The charging dock of a cleaning robot has an outer shell, open below. Its floor is to be designed, and carries the parts inside. Datum: floor under the tower's middle; y towards the wall, z up, in mm.

- Shell: tower 158 x 53, corners 24, wall 2.8; a low apron with two prongs reaches to y -94, its skin's underside at z 4.9. Four 6.4 posts hang from the roof at (±60, ±13.5) and end at z 78.
- Circuit board: underside at z 38, holes at (-38, 14), (-20, -12), (50, 0); a slot up to 2.8 wide runs in from its front edge to y -4.3 at x 0.
- Two infrared emitters at x ±4 send homing beams forward, which must part along the middle line.
- Spring contacts, 10 wide, at x ±36: fixed at y -8 with their underside at z 10, free to rise near y -80 through windows in the apron's skin, 11.2 wide, from y -88.5 to -55.
- Feet 1 thick under the floor.
- 100,000 a year; closed with power screwdrivers, from below.

Everything inside the dock needs a fixed height and place, so the floor is one ABS moulding, 1.6 mm thick, that grows its own supports. The board, contacts and shell are then simply set on it and screwed down.

Four tubes rise to z 78 and meet the shell's posts. The screws go up inside them, so short screws suffice, and flared collars centre the posts as the shell comes down. Three hollow towers carry the board at z 38.

Each contact rests on a boss at z 10. Near its free end two guides leave a 10.4 mm gap for the 10 mm strip, so it rises straight. Ribs beside the contacts reach z 4.9 and support the apron's skin, so that a foot on it does not press it onto the strips.

A wall on the middle line passes through the board's slot up to z 50. The mask at its front is 10.6 mm wide at the foot and, with its draft, 9.8 just above the board. It ends both beams on the middle line if the emitters' lenses are about 1.8 mm wide, so that their outer edges stand in line with the mask's at x ±4.9. A wider lens spills across the line, and a narrower one leaves a dark wedge along it.

The part in build123d (millimetres):

```python
"""Dock base."""

import math
from build123d import *

DRAFT, WALL = 0.6, 2
BIG = {"d": 2.9, "boss": 3.2, "pilot": 1.15, "clear": 1.6}  # thread-forming screws; radii of boss and holes
SMALL = {"d": 2.2, "boss": 2.6, "pilot": 0.87, "clear": 1.25}
DOCK_SIZE = (158, 53)
DOCK_CORNER = 24
APRON_HALF = 75.5
APRON_TOP = 6.5
DOCK_FOOT = 1
PAD = (36, 128)
DOCK_TUBES, DOCK_TUBE_TOP = ((60, 13.5), (60, -13.5)), 78
DOCK_BOARD_Z = 38
DOCK_POSTS = ((-38, 14), (-20, -12), (50, 0))
BAFFLE = (5.3, -21.2, -4.5, 50)
DOCK_WALL = 2.8
CONTACT_SCREW_Y = -8
CONTACT = {"line": ((-3, 10.3), (-14, 10.3), (-21, 3.5), (-69, 3.5), (-75, 7.7), (-83, 7.7), (-87, 4.9)), "t": 0.6, "r": 1.4, "w": 10}


def sides(*spots):
    """The spots of the left side, then those of the right."""
    return [(s * x, y) for s in (-1, 1) for x, y in spots]


def disc(r, *spots):
    with BuildSketch() as s:
        with Locations(*(spots or [(0, 0)])):
            Circle(r)
    return s.sketch


def rect(x0, x1, y0, y1, r=0):
    with BuildSketch() as s:
        with Locations(((x0 + x1) / 2, (y0 + y1) / 2)):
            RectangleRounded(abs(x1 - x0), abs(y1 - y0), r) if r else Rectangle(abs(x1 - x0), abs(y1 - y0))
    return s.sketch


def outline(*points):
    """A closed outline. A point (x, y, "arc") lies on the arc from the point before it to the one after."""
    runs = zip(points, points[1:] + points[:1], points[2:] + points[:2])
    edges = [Edge.make_three_point_arc(a, b[:2], c) if len(b) == 3 else Edge.make_line(a, b) for a, b, c in runs if len(a) == 2]
    with BuildSketch() as s:
        make_face(edges)
    return s.sketch


def grown(box, by):
    return box[0] - by, box[1] + by, box[2] - by, box[3] + by


def merged(sketches):
    first, *rest = sketches
    return first + rest if rest else first


def pair(sketch):
    """A sketch of the right side, and its mirror image."""
    with BuildSketch() as s:
        add(sketch)
        mirror(about=Plane.YZ)
    return s.sketch


PLANES = {"X": Plane.YZ, "Y": Plane.XZ, "Z": Plane.XY}
WAYS = {"X": Vector(1, 0, 0), "Y": Vector(0, 1, 0), "Z": Vector(0, 0, 1)}
CORED = []  # each pocket with the side that it opens to: the way its steel leaves the mould


def prism(sketch, start, end, draft=DRAFT, along="Z"):
    """The sketch extruded from start to end along an axis, narrowing toward the end."""
    way, origin = WAYS[along] * math.copysign(1, end - start), WAYS[along] * start
    solids = extrude(Pos(origin) * (PLANES[along] * sketch), abs(end - start), dir=way, mode=Mode.PRIVATE).solids()
    if draft:
        solids = [s.draft([f for f in s.faces() if abs(f.normal_at().dot(way)) < 0.5], Plane(origin, z_dir=way), draft) for s in solids]
    return Part(solids)


def core_out(room, opens):
    add(room, mode=Mode.SUBTRACT)
    CORED.append((opens, room))


def pad(sketch, start, end, draft=DRAFT, along="Z"):
    add(prism(sketch, start, end, draft, along))


def pocket(sketch, start, end, draft=DRAFT, along="Z", opens=None):
    core_out(prism(sketch, start, end, draft, along), opens or ("+" if start > end else "-") + along)


def bosses(spots, foot, top, screw=BIG, depth=8.5, along="Z"):
    """Screw bosses from foot to top, with their pilot holes."""
    pad(disc(screw["boss"], *spots), foot, top, along=along)
    pocket(disc(screw["pilot"], *spots), top, top - math.copysign(depth, top - foot), along=along)


def towers(spots, under, top, screw=BIG):
    """Tall bosses on a wall, cored from below."""
    pad(disc(4.4, *spots), under + 1, top - 9)
    pocket(disc(2.7, *spots), under, top - 11)
    bosses(spots, top - 9, top, screw)


def screw_tubes(spots, under, top):
    """Tubes in which a screw is driven from below; a flared collar centres the boss that it enters."""
    pad(disc(5.4, *spots), under + 1, top + 2)
    pocket(disc(BIG["boss"] + 0.35, *spots), top + 2, top, 10)
    pocket(disc(3.7, *spots), under, top - WALL)
    pocket(disc(BIG["clear"], *spots), top, top - WALL, 0)


def tower_plan(inset=0.0):
    return rect(*grown((-DOCK_SIZE[0] / 2, DOCK_SIZE[0] / 2, -DOCK_SIZE[1] / 2, DOCK_SIZE[1] / 2), -inset), DOCK_CORNER - inset)


def apron_plan(inset=0.0):
    """Two prongs carry the contacts; the docked robot's front caster stands between them, its side brush beside them."""
    with BuildSketch() as s:
        half = ((0, 0), (APRON_HALF, 0), (APRON_HALF, -51), (50, -71), (50, -94), (21, -94), (21, -55), (0, -55))  # under the robot
        add(pair(outline(*half)))
        fillet([v for v in s.vertices() if v.Y < -1], 7)
        if inset:
            offset(amount=-inset, kind=Kind.INTERSECTION)
    return s.sketch


top, inset = DOCK_FOOT + 1.6, DOCK_WALL + 0.25
with BuildPart() as p:
    pad(tower_plan(inset) + apron_plan(inset), DOCK_FOOT, top)
    pad(tower_plan(inset + 0.1) - tower_plan(inset + 1.6) - rect(-80, 80, -40, -3), top, top + 3)
    pad(pair(rect(PAD[0] - 9.5, PAD[0] - 8, -86, -20) + rect(PAD[0] + 8, PAD[0] + 9.5, -86, -20)) + rect(-0.75, 0.75, -50, -20), top, APRON_TOP - 1.6, 0)
    pad(pair(merged([rect(PAD[0] + s * (CONTACT["w"] / 2 + 0.2), PAD[0] + s * 8.2, -68, -64) for s in (-1, 1)])), top, APRON_TOP - 1.6, 0)  # guide each contact into its window
    half, front, rear, high = BAFFLE  # parts the two homing beams; the edges of its mask end them on the middle line
    pad(rect(-1.3, 1.3, front + 1, rear) + rect(-half, half, front, front + 2.5), top, high)
    screw_tubes(sides(*DOCK_TUBES), DOCK_FOOT, DOCK_TUBE_TOP)
    towers(DOCK_POSTS, DOCK_FOOT, DOCK_BOARD_Z)
    bosses(sides((PAD[0], CONTACT_SCREW_Y)), top, CONTACT["line"][0][1] - CONTACT["t"] / 2, SMALL, 7.4)
    pad(pair(rect(PAD[0] - 5, PAD[0] + 5, CONTACT_SCREW_Y - 0.7, CONTACT_SCREW_Y + 0.7) - disc(2, (PAD[0], CONTACT_SCREW_Y))), top, CONTACT["line"][0][1] - CONTACT["t"] / 2)

result = p.part
```
